Four pieces frame the mouth of a 1,200 °C chamber, and the door closes against them. This is the upright one, used left and right: 2,000 a year.

Datum: the mouth's centre, and the plane where the chamber begins.
- The mouth is 222 wide and 132 high.
- The cross pieces above and below leave a space 150 high beside the mouth. Their inside corners there have a 5 mm radius.
- The lining outside begins 136 from the centre.
- A sheet frame lies across the front, its back face 21 ahead of the datum plane. Its opening reaches 130.5 from the centre.
- The door seals on a plane 30 ahead of the datum, with about 14 N over the whole collar.
- The post must not fall out forward, and no metal may enter the hot side.

The sheet frame can hold the post by itself if the post is wider behind it than in its opening. So the block is 25 mm wide, 150 high and 30 thick, and its front 9 mm are cut back to 130 mm from the centre. The shoulder left behind bears on the frame, and no screw or staple comes near the heat.

Ceramic fibre board in the 1,400 °C grade stands the temperature. The door does not bed into it, though: 14 N over the collar's 217 cm² is only 0.65 kPa, and the board takes some 100 kPa to crush noticeably. All the seal there is comes from one flat face on another, so the four pieces must lie flush in front and the door be set flat against them. That stops a draught, but is not gas-tight.

I rout it from 30 mm stock. The shoulder is an open step, so the cutter runs straight through. The two corners at the mouth are rounded to 5 mm to match the cross pieces. Being 9 mm taller than the mouth at each end, the post puts a step in the joint there. It is symmetrical top to bottom, so one piece turned round serves the other side.

The part in build123d (millimetres):

```python
"""Collar post."""

from build123d import *

SKIN = 1
FRAME_Y = 65
MOUTH_W, MOUTH_H = 222, 132
COLLAR_W = 260
COLLAR_T = 30
COLLAR_Y = 57
COLLAR_STEP = 9
COLLAR_R = 5
BOARD = 25
CHAMBER_Y = COLLAR_Y + COLLAR_T
INNER_W = MOUTH_W + 2 * BOARD
CASE_Y = FRAME_Y + SKIN
BOTH = (-1, 1)


def block(x, y, z, mode=Mode.ADD):
    """A box between the limits x, y and z, in the part being built."""
    with Locations((min(x), min(y), min(z))):
        Box(abs(x[1] - x[0]), abs(y[1] - y[0]), abs(z[1] - z[0]), align=Align.MIN, mode=mode)


def prism(plane, corners, start, end, rounds=()):
    """A polygon drawn out along the plane's axis; rounds pairs corners with their radii."""
    way = sum(plane.z_dir)
    with BuildPart() as solid:
        with BuildSketch(plane.offset(way * start)) as outline:
            Polygon(*corners, align=None)
            for corner, radius in rounds:
                fillet(outline.vertices().sort_by_distance(corner)[0], radius)
        extrude(amount=end - start, dir=plane.z_dir * way)
    return solid.part


x, y = MOUTH_W / 2, MOUTH_H / 2 + COLLAR_STEP
with BuildPart() as post:
    add(prism(Plane.XY, [(x, -y), (INNER_W / 2, -y), (INNER_W / 2, y), (x, y)], 0, COLLAR_T, [((x, s * y), COLLAR_R) for s in BOTH]))
    block((COLLAR_W / 2, INNER_W / 2), (-y, y), (CHAMBER_Y - CASE_Y, COLLAR_T), Mode.SUBTRACT)

result = post.part
```
